- Drives the rack that raises a microscope head. Travel is 75 mm, in 4 turns or fewer.
- Datum: the column's middle plane, positive to the right.
- Rack: module 0.5, 14 mm wide, centred, its pitch line 4.05 mm from the shaft's axis.
- Bushes already pressed into the column: 7 mm bore from -33.4 to -22.5, and 9.5 mm bore from 22.5 to 42.9. The shaft goes in from the right.
- A 4.96 mm tube turns inside the shaft, along its whole length.
- A gear wheel from 43.4 to 49.4 drives it through a hexagon socket, 8 mm across flats.
- Turning faces stand at -34.4 and 49.6.
- Load: 6 kg lifted with the heaviest head; a hand's 3 N m at either end of travel.
- Greased, indoors, 5 to 40 °C. 3,000 a year.

The shaft must be hollow, small and strong at once, so it is turned from tempered 42CrMo4, with the teeth hobbed on it.

Fifteen teeth of module 0.5 move the rack 23.6 mm a turn, so 75 mm takes 3.2 turns. A profile shift of 0.5 raises the root to 6.75 mm. Without it the root would be 6.25 mm, and the 5 mm bore would leave only 0.63 mm of wall instead of 0.88.

The teeth are 9 mm across and have to pass the right bush, so the right journal is 9.46 mm and the left only 6.96 mm. The teeth are 15 mm long, 0.5 mm past the rack on each side. Beside them the shaft necks to 6.7 mm, where the hob runs out. At 3 N m the teeth push with 850 N. Between bushes 45 mm apart this bends the shaft with 850 x (45 / 4 - 14 / 8) = 8,080 N mm, or 8,080 / 21.1 = 383 MPa at the root, so the steel must be tempered.

The hexagon is 7.96 mm across flats, and its corners stay inside the journal's diameter, so it is milled from the journal's turned end. It stays outside the bush, as the shaft goes in from the right. Each end keeps 0.2 mm from the turning face beside it.

The model, in FreeCAD:

```python
"""Pinion shaft."""

import FreeCAD as App
import Part
from FreeCAD import Vector
from math import acos, cos, degrees, pi, radians, sin, tan

play = 0.04  # running fits, off the shaft
module, pinion_teeth, rack_shift, backlash = 0.5, 15, 0.5, 0.04
last_t = 6
left_journal, right_journal, neck_d, pinion_half, neck_y, drive_hex = 7, 9.5, 6.7, 7.5, 16, 8
tube_d = 5
bush_flange_y = 33.4
collar_y = 33.2
collar_t = 6.3
wave_gap = 2
brake_t = 1.5
thrust_t = 1
brake_y, hub_y = collar_y + collar_t + wave_gap, bush_flange_y + thrust_t
carrier_y = brake_y + brake_t
output_y = carrier_y + 0.4


def rod(d, z0, z1):
    return Part.makeCylinder(d / 2, z1 - z0, Vector(0, 0, z0))


def polar(r, angle, z=0):
    return Vector(r * cos(radians(angle)), r * sin(radians(angle)), z)


def gear(teeth, x, module=module, z=0):
    """Involute spur outline with profile shift x; a tooth lies on +x."""
    pitch_r, angle = module * teeth / 2, radians(20)
    base_r, root_r, tip_r = pitch_r * cos(angle), pitch_r - module * (1.25 - x), pitch_r + module * (1 + x)
    half = (module * (pi / 2 + 2 * x * tan(angle)) - backlash) / (2 * pitch_r) + tan(angle) - angle
    low = max(base_r, root_r)
    flank = [(r, degrees(half - tan(acos(base_r / r)) + acos(base_r / r))) for r in (low, (low + tip_r) / 2, tip_r)]
    foot = flank[0][1]
    pitch = 360 / teeth
    edges = []
    for i in range(teeth):
        a = i * pitch
        rise = [polar(r, a - t, z) for r, t in flank]
        fall = [polar(r, a + t, z) for r, t in reversed(flank)]
        root = [polar(root_r, a + t, z) for t in (foot, pitch / 2, pitch - foot)]
        if low > root_r:
            edges.append(Part.LineSegment(polar(root_r, a - foot, z), rise[0]).toShape())
        edges.append(Part.Arc(*rise).toShape())
        edges.append(Part.LineSegment(rise[-1], fall[0]).toShape())
        edges.append(Part.Arc(*fall).toShape())
        if low > root_r:
            edges.append(Part.LineSegment(fall[-1], root[0]).toShape())
        edges.append(Part.Arc(*root).toShape())
    return Part.Face(Part.Wire(edges))


shaft_left_y, shaft_right_y = hub_y - 0.2, output_y + last_t

hex_r = (drive_hex - play) / 2 / cos(radians(30))
hexagon = Part.Face(Part.makePolygon([polar(hex_r, 60 * (i % 6), output_y) for i in range(7)]))

part = rod(left_journal - play, -shaft_left_y, -neck_y).multiFuse([
    rod(neck_d, -neck_y, neck_y),
    rod(right_journal - play, neck_y, output_y),
    hexagon.extrude(Vector(0, 0, last_t)),
    gear(pinion_teeth, rack_shift, z=-pinion_half).extrude(Vector(0, 0, 2 * pinion_half)),
]).removeSplitter()
part = part.cut(rod(tube_d, -shaft_left_y, shaft_right_y))

result = part.removeSplitter()
Part.show(result)
```
